An air duct of sheet metal ends 2 mm short of a removable rear panel, and the gap needs a seal that closes by itself when the panel is screwed on. The duct's rim is 1.5 thick and has three sides; the floor is the fourth. Measured from the floor and the panel's middle, the rim's centre lines are at x -44.75 and 28.25 and at height 88.25. The panel's air slots reach from x -26.5 to 26.5 and up to height 86.25. The air is at most 80 Pa over the room and a little warm. The panel comes off for service and must seal again afterwards. We build 2,000 machines a year, with one seal in each.

Only 80 Pa has to be held, so soft foam is enough, and it won't push the panel away. It is self-adhesive and stays on the panel when that comes off. A steel-rule die cuts it in one piece, an arch with its feet on the floor, so no corner has a joint to leak.

The foam is 3 thick and is squeezed to 2 by the rim. That third takes up the tolerances of the bent duct. It is 4 wide on a rim of 1.5, so the duct may sit 1.25 off to either side and still meet it.

The arch follows the rim's centre lines, with a radius of 3 at the corners. The lower edge of its top run ends level with the highest slot. The right leg covers the slots' rounded ends by 0.25, which costs practically no air.

The model, in build123d:

```python
"""Plenum gasket."""

from build123d import *

PLENUM_X = (-45.5, 29)
PLENUM_Z = (0.3, 89)
PLENUM_T = 1.5
GASKET_W, GASKET_T, GASKET_R = 4, 3, 3  # foam on the rear panel, squeezed to 2 by the plenum's rim
UP = (0, 0, 1)


def plenum_rim():
    """The middles of its left, right and upper flanges."""
    return PLENUM_X[0] + PLENUM_T / 2, PLENUM_X[1] - PLENUM_T / 2, PLENUM_Z[1] - PLENUM_T / 2


left, right, top = plenum_rim()
with BuildPart() as gasket:
    with BuildSketch():
        with BuildLine():
            FilletPolyline((left, 0), (left, top), (right, top), (right, 0), radius=GASKET_R)
        trace(line_width=GASKET_W)
    extrude(amount=GASKET_T, dir=UP)

result = gasket.part
```
